- Warm-air outlet in the front panel of a bathroom ceiling heater.
- Datum: the panel's face, centre of the opening.
- Panel opening: 90.5 × 234 mm, corners rounded to 3 mm. Four screw bosses for 2.9 mm screws behind the panel at (±22, ±123), tops 10 mm back.
- Heater frame behind: flat top 26 mm back, with a collar 83.9 × 227.4 mm that tapers toward the panel up to 22 mm back. Warm air must not leak between grille and frame.
- Air: about 140 m³/h at 65 °C, up to 85 °C before a cut-out acts, with radiant heat from the heater.
- No 12 mm finger may pass. No screw may show.
- One a unit, 50,000 a year.

Heat decides the material. Glass-filled, flame-retardant PBT stays stiff well above the cut-out's 85 °C, and injection moulding gives vanes, duct and ears in one piece.

Eight slots at 10.8 mm pitch leave seven vanes. The slots are 8.8 mm wide, or 9.6 mm across their bevelled edges, so a 12 mm finger stays out. They open fully over 186 mm and end blind. Two cross ribs at ±31 mm divide each vane into three spans of 62 mm, and lie 1 mm behind the face so that the lines run through.

The 2 mm side walls reach 24 mm back. They overlap the frame's collar by 2 mm with about 1.3 mm of play, so the front still comes off freely. Bare walls that ended 0.5 mm short of the frame's flat top would leak warm air through about 310 mm², or 3% of the slots' open area. So the walls press on a foam strip, 4 mm wide and 3 mm thick, and squeeze it to 2 mm. The frame's designer is asked to stick this strip on the flat top round the collar. Until the frame has it, the air is not kept in: past these shorter walls it would leak through the play round the collar, about 800 mm² or 7% of the slots' open area. So the grille must not be made before the strip is on the frame's drawing. The strip must be very soft, flame-retardant EPDM foam, of the kind that seals car heaters, good for 100 °C and pressing back with about 4 kPa. On the walls' 1,270 mm² of edge that makes 5 N. Silicone foam of 30 kPa would push the front down with 38 N, and about 45 N is enough to free one end of it.

Four ears take screws from behind. The tool parts at the ears outside and under the vanes inside; 3° of draft on the vanes releases them.

The part in FreeCAD (millimetres):

```python
"""Outlet grille."""

import math

import FreeCAD as App
import Part
from FreeCAD import Vector

THIN = 2
DRAFT = 1
GRILLE_L, GRILLE_W, GRILLE_R = 89.5, 233, 2.5
SLOTS, VANE_PITCH, VANE_T, VANE_DEEP, BLIND_DEEP, VANE_DRAFT = 8, 10.8, 2, 7, 5, 3
SLOT_L, SLOT_OPEN, CROSS_Y, VANE_BEVEL = 228, 186, 31, 0.4
GRILLE_DEEP, EAR_Z = 24, -12  # the walls press the foam strip on the frame from 3 to 2 mm
GRILLE_EARS = [(x, y) for x in (-22, 22) for y in (-123, 123)]  # on the panel's screw bosses


def outline(length, width, r, z):
    """A centred rectangle at height z, with round corners if r is not 0."""
    x, y = length / 2 - r, width / 2 - r
    corners = [Vector(x, y, z), Vector(-x, y, z), Vector(-x, -y, z), Vector(x, -y, z)]
    if not r:
        return Part.makePolygon(corners + corners[:1])
    arcs = [
        Part.makeCircle(r, corner, Vector(0, 0, 1), 90 * i, 90 * (i + 1))
        for i, corner in enumerate(corners)
    ]
    edges = []
    for arc, following in zip(arcs, arcs[1:] + arcs[:1]):
        start = arc.valueAt(arc.LastParameter)
        end = following.valueAt(following.FirstParameter)
        edges += [arc, Part.makeLine(start, end)]
    return Part.Wire(edges)


def block(length, width, r, z0, z1, angle=DRAFT):
    """A round-cornered block of that size at z0, which narrows on its way to z1."""
    inset = abs(z1 - z0) * math.tan(math.radians(angle))
    wide = outline(length, width, r, z0)
    narrow = outline(length - 2 * inset, width - 2 * inset, max(r - inset, 0), z1)
    return Part.makeLoft([wide, narrow], True, True)


slot = VANE_PITCH - VANE_T

grille = block(GRILLE_L + 0.2, GRILLE_W + 0.2, GRILLE_R, EAR_Z, 0, 0.6).fuse(
    block(GRILLE_L + 0.2, GRILLE_W + 0.2, GRILLE_R, EAR_Z, -GRILLE_DEEP, 0.6)
)

ears = []
for x, y in GRILLE_EARS:
    ear = Part.Face(outline(10, 15, 3, EAR_Z)).extrude(Vector(0, 0, THIN))
    ear = ear.translated(Vector(x, y * (1 - 3 / abs(y)), 0))
    ears.append(ear.cut(Part.makeCylinder(1.6, THIN + 2, Vector(x, y, EAR_Z - 1))))
grille = grille.multiFuse(ears).removeSplitter()
grille = grille.cut(block(GRILLE_L - 2 * THIN, GRILLE_W - 2 * THIN, 1, -GRILLE_DEEP, -VANE_DEEP))

# slots, blind at both ends
for cutter in (
    block(slot, SLOT_L, 0, 0, -BLIND_DEEP, VANE_DRAFT),
    block(slot + 2 * VANE_BEVEL, SLOT_L + 2 * VANE_BEVEL, 0, 0, -2 * VANE_BEVEL, 35),
    block(slot, SLOT_OPEN, 0, 0, -VANE_DEEP, VANE_DRAFT),
):
    grille = grille.cut(
        [cutter.translated(Vector((i - (SLOTS - 1) / 2) * VANE_PITCH, 0, 0)) for i in range(SLOTS)]
    )

cross = block(GRILLE_L - THIN, VANE_T + 0.6, 0, -VANE_DEEP, -1, VANE_DRAFT)
for y in (-CROSS_Y, CROSS_Y):
    grille = grille.fuse(cross.translated(Vector(0, y, 0)))

result = grille.removeSplitter()
Part.show(result)
```
